- Stiffens the 3 mm stainless front of a gas tank, and holds the pillars of the switch mechanisms in front of it.
- Positions in mm: x from the tank's left end, heights from the rail's level.
- Pillars have M8 studs that reach 10 into the rail. Two stand at x 56 and 176, 10 above the level. Six stand on the level, at x 465 to 2,090, every 325.
- The tank's end seams, at x 10 and 2,265, must stay free for welding.
- Gas presses the wall outward with up to 0.065 N/mm². The next rails are 295 above and 296 below. Inside, upright flanges hold the wall, at most 295 apart.
- The tank must stay gas-tight: no hole may go into its wall.
- Indoors, -5 to +40 °C.
- One per tank, 120 tanks a year.

The wall is only 3 mm thick and must not be pierced, so the threads have to be in something welded onto it. A flat 304 bar does this, and joins the stainless wall without a change of metal. It is sawn and tapped before welding, so no drill ever comes near the tank.

- **Thickness, 12 mm.** The studs take 10 mm and end 2 mm short of the wall. The bar also carries the gas load of a strip 295.5 mm high, at most 0.065 x 295.5 = 19.2 N/mm. Over 295 mm that makes 19.2 x 295² / 12 = 139 N m, or 139,000 / 960 = 145 N/mm². In an 8 mm bar it would be 326 N/mm², beyond the yield point of 304.
- **Width, 40 mm.** Two pillars stand 10 mm off the centre line. Their holes keep 6 mm of metal to the edge; a 25 mm bar would be cut open.
- **Length, 2,247 mm.** Each end stops 4 mm short of the tank's end seam.

The part in build123d (millimetres):

```python
"""Middle rail."""

from functools import cache
from math import cos, radians, sin
from build123d import *

def polar(radius, angle, centre=(0, 0)):
    return centre[0] + radius * cos(radians(angle)), centre[1] + radius * sin(radians(angle))


BAY = 325
BAYS = 7
WIDTH = BAY * BAYS
BAY_X = [k * BAY for k in range(BAYS)]
FEEDER_X = BAY_X[1:]
TANK_PLATE = 10
RAIL_T = 12
WIDE_RAIL = 40
RAIL_X = (TANK_PLATE + 4, WIDTH - TANK_PLATE - 4)
ROTOR_U = 116
RAILS_Z = (714, 1010, 1305)
DRIVE_PILLARS = [(ROTOR_U - 60, RAILS_Z[1] + 10), (ROTOR_U + 60, RAILS_Z[1] + 10), (ROTOR_U, RAILS_Z[2])]
MODULE = 2
PINION_TEETH = 18
WHEEL_TEETH = 75
GEAR_CENTRES = MODULE * (PINION_TEETH + WHEEL_TEETH) / 2
CHARGE = (47, 1101)
CAM = polar(GEAR_CENTRES, 0, CHARGE)
OPENING_ANCHOR, CLOSING_ANCHOR = (40, RAILS_Z[2]), (235, RAILS_Z[2])
BREAKER_PILLARS = [(ROTOR_U - 60, RAILS_Z[0]), (ROTOR_U + 60, RAILS_Z[0]), (CAM[0], RAILS_Z[1]), OPENING_ANCHOR, CLOSING_ANCHOR]
WAYS = {"X": (1, 0, 0), "Y": (0, 1, 0), "Z": (0, 0, 1)}
CUT = Mode.SUBTRACT


def across(axis, at):
    """The sketch plane square to an axis. Its coordinates are y, z for X; x, z for Y; x, y for Z."""
    return {"X": Plane.YZ.offset(at), "Y": Plane.XZ.offset(-at), "Z": Plane.XY.offset(at)}[axis]


def circles(places, d):
    with BuildSketch() as sketch:
        with Locations(*places):
            Circle(d / 2)
    return sketch.sketch


def pull(sketch, axis, start, end, mode=Mode.ADD):
    """Extrudes a sketch along an axis."""
    extrude(across(axis, start) * sketch, amount=end - start, dir=WAYS[axis], mode=mode)


def block(x, y, z, mode=Mode.ADD):
    with Locations((x[0], y[0], z[0])):
        Box(x[1] - x[0], y[1] - y[0], z[1] - z[0], align=Align.MIN, mode=mode)


def drill(axis, d, start, end, places=((0, 0),)):
    pull(circles(places, d), axis, start, end, CUT)


PILLARS = DRIVE_PILLARS + [(x + u, z) for x in FEEDER_X for u, z in BREAKER_PILLARS]


def mechanism_rail(level, width):
    """A flat bar that stiffens the tank's front, tapped M8 for the pillars at its level."""
    block(RAIL_X, (-RAIL_T, 0), (-width / 2, width / 2))
    drill("Y", 8, -RAIL_T, 0, [(x, z - level) for x, z in PILLARS if abs(z - level) < width / 2])


@cache
def make_middle_rail():
    with BuildPart() as part:
        mechanism_rail(RAILS_Z[1], WIDE_RAIL)
    return part.part


result = make_middle_rail()
```
